Each finger of a robot hand hinges in a fork that is parted down the middle so that wires can be laid in; this is the left half, 200 a year for four fingers a hand. From the pivot (x axis, finger up +z, palm toward -y), a 2.99 mm pin 17 mm long is centred on x = 0, the finger's bearing ends at x = -5.2 and swings through 90°, the next finger's middle is 21 mm away, and the palm frame offers a face at y = 2 from its top at z = -16, where the fork's foot stands, down to a ledge at z = -27.3, with M3 threads at x = ±5.2, z = -19.7. A 2 mm wire liner arrives 25° off the z axis at a ceramic eyelet centred at y = -5.7, z = -11.5, a second one ends at y = 9.5, z = -12.8, and this half passes up to 0.4 N m into the palm.

A slanted liner seat, an eyelet pocket and a rounded cheek in one small piece suit sintered PA12; the pin and dowel holes are then reamed.

The cheek starts at x = -5.5, 0.3 mm clear of the bearing, and is about 4 mm thick. The pin's hole is blind, 2.97 mm across, and grips the pin over about 2.4 mm without showing outside. The whole fork is 19.4 mm wide, which leaves 1.6 mm to a parallel neighbour.

Below the pivot the body narrows to a tang 7.5 mm thick that lies on the palm's face. Beside its M3 hole and in front of the liner's groove, a section about 5.7 mm wide and 6.3 mm deep is left, so 400 / (5.7 × 6.3² / 6) gives about 11 MPa.

The parting plane cuts the eyelet pocket and both liner seats in half, so they close round their contents. A 2 mm dowel hole and a pilot for a tapping screw join the halves. At the front this half laps past the middle in a step.

CAD program (FreeCAD, mm):

```python
"""Knuckle fork left."""

import math
import FreeCAD as App
import Part
from FreeCAD import Vector

PLAY = 0.3                              # between printed pieces that move
PIN_D = 3
DOWEL_D, DOWEL_L = 2, 5                 # line up the halves of a link, and carry the coupling rod
PRESS = 0.03                            # a reamed hole is so much under the nominal size of what it takes
RUN_OUT = 0.5
BEARING_W = 2.5
WIRE_WAY = 1.3
LINER_SEAT = 2.3
M3_CLEAR = 3.4
PILOT = 1.7
KNUCKLE = dict(cheek=10.3, lever=9.5, eye=-5.7, floor=-10.6, sunk=0.9, lip=-10.9, heel=6.5, pin=17, race={-1: 2.7, 1: 1.7})
EYELET = ((4.6, 1.2), (3, 2.4), (4, 3.2))                       # diameter of its flange, neck and collar, and the depth where each ends
FORK_FOOT, TANG, TANG_END, TANG_SCREW = -16, (2, 9.5), -27, (5.2, -19.7)
FORK_DOWELS, FORK_SCREW = [(0, -13.3)], (4.7, -14.4)
FORK_LAPS = [(2.4, -8, (-14.3, -9)), (1, -8, (-17, -14.3))]     # the stepped seam: the left half reaches to this x, in front of this y, between these z
LINER_SLANT = 25                        # of the closing wire's way through the fork
FORK_ROWS = ((-29, -9.5, 9.5, -10, 13.5, 2.6, 4, 1), (0, -9.7, 9.7, -10, 13.5, 2.6, 4, 1), (12, -9.5, 9.5, -10, 13.5, 2.6, 4, 1))


def spline(points, start, end):
    """A cubic curve through points at parameters 0, 1, 2..., with the given derivatives at its ends."""
    last = len(points) - 1
    first, final = points[0] + start * (1 / 3), points[-1] - end * (1 / 3)
    rests, shares = [first], [0]
    for k in range(1, last):
        before = 1 / 4 if k == 1 else 1 / 6
        after = 1 / 4 if k == last - 1 else 1 / 6
        own = 1 - before - after - before * shares[-1]
        rests.append((points[k] - rests[-1] * before) * (1 / own))
        shares.append(after / own)
    poles = [points[-1], final]
    for k in range(last - 1, 0, -1):
        poles.append(rests[k] - poles[-1] * shares[k])
    poles += [first, points[0]]
    curve = Part.BSplineCurve()
    curve.buildFromPolesMultsKnots(poles[::-1], [4] + [1] * (last - 1) + [4], [float(k) for k in range(last + 1)], False, 3)
    return curve.toShape()


def section(z, x0, x1, y0, y1, n, mid):
    """The outline at height z, widest at y = mid. n (back, front): 2 an ellipse, 3 full, 6 nearly square."""
    x, half, edges = (x0 + x1) / 2, (x1 - x0) / 2, []
    for deep, power in zip((y1 - mid, y0 - mid), n):
        fine = []
        for k in range(201):
            t = k * math.pi / 200
            rise = math.sin(t) ** (2 / power) if 0 < k < 200 else 0
            fine.append(Vector(x + half * math.copysign(abs(math.cos(t)) ** (2 / power), math.cos(t)), mid + deep * rise, z))
        run = [0]
        for a, b in zip(fine, fine[1:]):
            run.append(run[-1] + a.distanceToPoint(b))
        points, i = [fine[0]], 0
        for k in range(1, 12):
            s = run[-1] * k / 12
            while run[i + 1] <= s:
                i += 1
            points.append(fine[i] + (fine[i + 1] - fine[i]) * ((s - run[i]) / (run[i + 1] - run[i])))
        points.append(fine[-1])
        way = Vector(0, math.copysign(run[-1] / 12, deep), 0)
        edges.append(spline(points, way, way * -1))
    return Part.Wire(edges)


def even(rows, count):
    """Rows at even steps, on curves that pass through the given ones and never overshoot them."""
    steps = [math.hypot(b[0] - a[0], max(abs(v - u) for u, v in zip(a[1:5], b[1:5]))) for a, b in zip(rows, rows[1:])]
    rates = [[(v - u) / h for u, v in zip(a, b)] for a, b, h in zip(rows, rows[1:], steps)]
    slopes = [rates[0], *([2 * p * q / (p + q) if p * q > 0 else 0 for p, q in zip(a, b)] for a, b in zip(rates, rates[1:])), rates[-1]]
    for i in range(count):
        s, k = i * sum(steps) / (count - 1), 0
        while k < len(steps) - 1 and s > steps[k]:
            s, k = s - steps[k], k + 1
        t, h = s / steps[k], steps[k]
        r = [(1 + 2 * t) * (1 - t) ** 2 * a + t * (1 - t) ** 2 * h * p + t * t * (3 - 2 * t) * b + t * t * (t - 1) * h * q
             for a, b, p, q in zip(rows[k], rows[k + 1], slopes[k], slopes[k + 1])]
        yield (*r[:5], (r[5], r[6]), r[7])


def body(rows):
    """A smooth solid along Z through rows (z, x0, x1, y0, y1, n back, n front, mid)."""
    return Part.makeLoft([section(*r) for r in even(rows, 12)], True, False, False, 8)


def side_profile(corners, x0, x1):
    """A (y, z) outline extruded from x0 to x1; corners are square unless they name a radius."""
    points, arcs, edges = [Vector(x0, c[0], c[1]) for c in corners], [], []
    for k, (at, corner) in enumerate(zip(points, corners)):
        if len(corner) < 3:
            arcs.append((at, None, at))
            continue
        back = (points[k - 1] - at).normalize()
        on = (points[(k + 1) % len(points)] - at).normalize()
        half = back.getAngle(on) / 2
        reach = corner[2] / math.tan(half)
        middle = at + (back + on).normalize() * (corner[2] / math.sin(half) - corner[2])
        arcs.append((at + back * reach, middle, at + on * reach))
    for (start, middle, end), following in zip(arcs, arcs[1:] + arcs[:1]):
        if middle is not None:
            edges.append(Part.Arc(start, middle, end).toShape())
        edges.append(Part.LineSegment(end, following[0]).toShape())
    return Part.Face(Part.Wire(edges)).extrude(Vector(x1 - x0, 0, 0))


def block(x, y, z):
    """A box between the two limits of each axis."""
    return Part.makeBox(x[1] - x[0], y[1] - y[0], z[1] - z[0], Vector(x[0], y[0], z[0]))


def hole(start, end, d, lead):
    """A hole between two points, with a lead-in chamfer at its start."""
    way = end - start
    length = way.Length
    way.normalize()
    mouth = Part.makeCone(d / 2 + lead + 0.1, d / 2, lead + 0.1, start - way * 0.1, way)
    return mouth.fuse(Part.makeCylinder(d / 2, length - lead, start + way * lead, way))


def drilled(d):
    """The drill that goes before a reamer."""
    return round(d) - 0.2


def run_out(start, end, d):
    """The drilled end of a blind reamed hole."""
    return Part.makeCylinder(drilled(d) / 2, RUN_OUT, end, end - start)


def cheek_x(joint, side):
    """The inner face of a fork's cheek."""
    return side * (joint["race"][side] + BEARING_W + PLAY)


def fork_end(fork, joint):
    """Rounds a link's far end to two cheeks, with the slot and the back stop."""
    r, heel, floor, lip, back = joint["cheek"], joint["heel"], joint["floor"], joint["lip"], joint["lever"] + 1.4
    front = [(-15, 20), (-15, lip), (-11, lip), (joint["eye"] - 1.5, floor)]
    fork = fork.cut(side_profile([(-15, -1), (-r, -1), (-r, r, r), (4, r, 4), (r - 1, heel), (20, heel), (20, 20), (-15, 20)], -12, 12))
    return fork.cut(side_profile([*front, (back, floor, 2), (back, 20)], cheek_x(joint, -1), cheek_x(joint, 1)))


def eyelet_seat():
    """A square window for an eyelet's flange; the halves close round its neck."""
    (flange, under), (neck, step), (collar, end) = ((d / 2 + 0.1, deep) for d, deep in EYELET)
    window = block((-flange, flange), (-flange, flange), (-under - 0.1, 3))
    return window.fuse([Part.makeCylinder(neck, step, Vector(0, 0, -step)),
                        Part.makeCylinder(collar, end + 0.1 - step, Vector(0, 0, -end - 0.1))])


FORK_EYELET = App.Placement(Vector(0, KNUCKLE["eye"], KNUCKLE["floor"] - KNUCKLE["sunk"]), App.Rotation(Vector(1, 0, 0), LINER_SLANT))
BACK_LINER_STOP = Vector(0, KNUCKLE["lever"], KNUCKLE["floor"] - 2.2)

side = -1

fork = fork_end(body(FORK_ROWS), KNUCKLE)
fork = fork.cut(side_profile([(-15, FORK_FOOT), (TANG[0], FORK_FOOT), (TANG[0], TANG_END, 0.5), (TANG[1], TANG_END),
                              (TANG[1], FORK_FOOT, 0.6), (20, FORK_FOOT), (20, -30), (-15, -30)], -12, 12))
fork = fork.cut(eyelet_seat().transformed(FORK_EYELET.toMatrix()))

# Seats of the liners and hole of the tang
liner = Part.makeCylinder(LINER_SEAT / 2, 20, Vector(0, 0, -EYELET[-1][1] - 20))
fork = fork.cut(liner.transformed(FORK_EYELET.toMatrix()))
back_liner = Part.makeCylinder(LINER_SEAT / 2, 24, BACK_LINER_STOP - Vector(0, 0, 24))
fork = fork.cut(back_liner.fuse(Part.makeCylinder(WIRE_WAY / 2, 4.6, BACK_LINER_STOP)))
x, z = TANG_SCREW
fork = fork.cut(Part.makeCylinder(M3_CLEAR / 2, TANG[1] - TANG[0], Vector(side * x, TANG[0], z), Vector(0, 1, 0)))

# The left half has the laps and the screw's thread
left = block((-20, 0), (-30, 30), (-40, 80))
left = left.fuse([block((0, lap_x), (-30, lap_y), lap_z) for lap_x, lap_y, lap_z in FORK_LAPS]).removeSplitter()
half = fork.common(left)
half = half.cut(hole(Vector(0, *FORK_SCREW), Vector(-5.2, *FORK_SCREW), PILOT, 0.3))

# Both cheeks grip the pin, which ties them together; blind holes shut the dowels in
blind = [(Vector(cheek_x(KNUCKLE, side), 0, 0), Vector(side * (KNUCKLE["pin"] / 2 - 0.15), 0, 0), PIN_D - PRESS)]
blind += [(Vector(0, *at), Vector(side * DOWEL_L / 2, *at), DOWEL_D) for at in FORK_DOWELS]
for start, end, d in blind:
    half = half.cut(hole(start, end, d, 0.3).fuse(run_out(start, end, d)))

result = half.removeSplitter()
Part.show(result)
```
